- Outer left side of a printer, through which spools are loaded and the electrics are reached.
- Datum: the printer's front and underside; y back, z up.
- It lies on corner posts at y 66.5 and 823.5, between floor and roof sheets at z 1.5 and 848.5, and ends flush with the rear at y 840. The front cover's inner face is at y 1.5; its top bend has a 1.5 mm inside radius.
- Two spools, 270 mm across, pass through side by side, centred at y 267 and 573, z 507. Their bay, fixed behind, spans y 118 to 722 and z 332 to 675 inside. The spools weigh 2 x 3.6 kg x 9.81 = 71 N.
- Bay door: seals round the opening on a 6 mm wide strip; M5 hinge screws at z 714, y 186, 234, 606 and 654. Its lock's tongue, at y 420, reaches down to z 342.5 and catches behind the skin.
- A flush service panel, 622 x 266 mm with 54 mm corners, is centred at (420, 162). It screws to a 4 mm steel frame, with a 584 x 232 mm window, that is welded to the skin's back.
- Two 80 mm fans sit inside at y 122 and 718, z 776, with M4 fixings on a 71.5 mm square.
- 60 a year.

All the work here is in the cut-outs, so the skin is one flat laser-cut sheet of 1.5 mm DC01, 838.5 x 847 mm. It is welded to the posts and powder coated. The frame and the bay behind it give the stiffness, and the neighbouring sheets cover its front, top and bottom edges, so it has no folds.

The spool opening is 584 x 315 mm. Side by side the two spools take 576 mm, which leaves 4 mm at each end. The opening stays inside the bay's outline, so a rim of sheet remains for the door's seal.

The service opening is 624 x 268 mm and leaves a 1 mm seam round its flush panel. Between the two openings a 50.5 mm band of sheet remains.

The fans' air passes through three rings of arc slots cut in the sheet itself. The holes round them are 4 mm, for studs pressed in flush.

The upper front corner is rounded to 2 mm. A sharp one would foul the 1.5 mm radius inside the front cover's bend.

The model, in build123d:

```python
"""Left skin."""

import math
from typing import NamedTuple
from build123d import *

D = 840
H = 850
YC = D / 2
T = 1.5
FAN_Y, FAN_Z = (YC - 298, YC + 298), 776
FAN_PITCH = {40: 32, 60: 50, 80: 71.5, 120: 105}
BAY_DOOR_Z = 504
BAY_DOOR_T = 5
BAY_SEAL = 2
BAY_WAY, BAY_WAY_R = (584, 315), 30
BAY_HINGE_Y = (YC - 210, YC + 210)
BAY_HINGE_Z = 683
SERVICE, SERVICE_R, SERVICE_Z = (624, 268), 55, 162


class Hinge(NamedTuple):
    length: float
    leaf: float
    thick: float
    pin: float  # height of the pin over the fixed leaf's seat
    knuckle: float
    heel: float  # height of the heels that meet when it is open
    step: float  # the moving leaf's seat stands so much higher
    hole_x: float
    hole_z: float
    screw: int

    @property
    def opens(self):
        return math.floor(180 - 2 * math.degrees(math.atan2(self.heel - self.pin, self.knuckle + 0.3)))


BAY_HINGE = Hinge(72, 39, 14, 12, 7, 14, BAY_SEAL + BAY_DOOR_T, 31, 24, 5)
CLEAR = {2: 2.4, 3: 3.4, 4: 4.5, 5: 5.5, 6: 6.6, 8: 9, 10: 11}
X, Y, Z = Vector(1, 0, 0), Vector(0, 1, 0), Vector(0, 0, 1)
AXES = {"x": X, "y": Y, "z": Z}
CUT = Mode.SUBTRACT


def about(middle, size):
    return middle - size / 2, middle + size / 2


def square(across, along=None, at=(0, 0)):
    """The four corners of a hole pattern."""
    return [(u, v) for u in about(at[0], across) for v in about(at[1], along or across)]


def raise_sketch(axis, sketch, span, mode=Mode.ADD):
    """Extrudes a sketch along an axis, between two levels."""
    plane = {"x": Plane.YZ.offset(min(span)), "y": Plane.XZ.offset(-min(span)), "z": Plane.XY.offset(min(span))}[axis]
    extrude(plane.location * sketch, amount=max(span) - min(span), dir=AXES[axis], mode=mode)


def block(x, y, z, mode=Mode.ADD):
    with Locations((sum(x) / 2, sum(y) / 2, sum(z) / 2)):
        Box(abs(x[1] - x[0]), abs(y[1] - y[0]), abs(z[1] - z[0]), mode=mode)


def pad(axis, size, r, places, span, mode=Mode.ADD):
    """Rectangles with round corners."""
    with BuildSketch(mode=Mode.PRIVATE) as outline:
        with Locations(*places):
            RectangleRounded(*size, r) if r else Rectangle(*size)
    raise_sketch(axis, outline.sketch, span, mode)


def rod(axis, d, places, span, mode=Mode.ADD):
    with BuildSketch(mode=Mode.PRIVATE) as outline:
        with Locations(*places):
            Circle(d / 2)
    raise_sketch(axis, outline.sketch, span, mode)


def drill(axis, d, places, span):
    rod(axis, d, places, span, CUT)


def grille(axis, d, rings, place, span, step=None, slot=None, spoke=None):
    """Rings of four arc slots, each ring turned 45 degrees on the last."""
    step = step or d / 2 / (rings + 0.1)
    for k in range(rings):
        r = d / 2 - k * step
        with BuildSketch(mode=Mode.PRIVATE) as slots:
            with Locations(place):
                Circle(r)
                Circle(r - (slot or step / 2), mode=CUT)
                for angle in (0, 90):
                    Rectangle(2 * d, spoke or max(r / 3.5, 3), rotation=angle + 45 * k, mode=CUT)
        raise_sketch(axis, slots.sketch, span, CUT)


def hinge_holes(hinge, side, pins):
    """Screw places (across the pin, along it) of the leaves on one side of the pins at these places."""
    return [(u + side * hinge.hole_x, v + s * hinge.hole_z) for u, v in pins for s in (-1, 1)]


def swapped(places):
    return [(v, u) for u, v in places]


BAY_HOLES = {s: swapped(hinge_holes(BAY_HINGE, s, [(BAY_HINGE_Z, y) for y in BAY_HINGE_Y])) for s in (-1, 1)}
FAN_STUDS = [p for y in FAN_Y for p in square(FAN_PITCH[80], at=(y, FAN_Z))]

with BuildPart() as skin:
    block((0, T), (T, D), (T, H - T))
    fillet(skin.edges().filter_by(Axis.X).group_by(Axis.Y)[0].sort_by(Axis.Z)[-1], 2)
    pad("x", BAY_WAY, BAY_WAY_R, [(YC, BAY_DOOR_Z)], (0, T), CUT)
    pad("x", SERVICE, SERVICE_R, [(YC, SERVICE_Z)], (0, T), CUT)
    for y in FAN_Y:
        grille("x", 80, 3, (y, FAN_Z), (0, T))
    drill("x", 4, FAN_STUDS, (0, T))
    drill("x", CLEAR[5], BAY_HOLES[1], (0, T))

result = skin.part
```
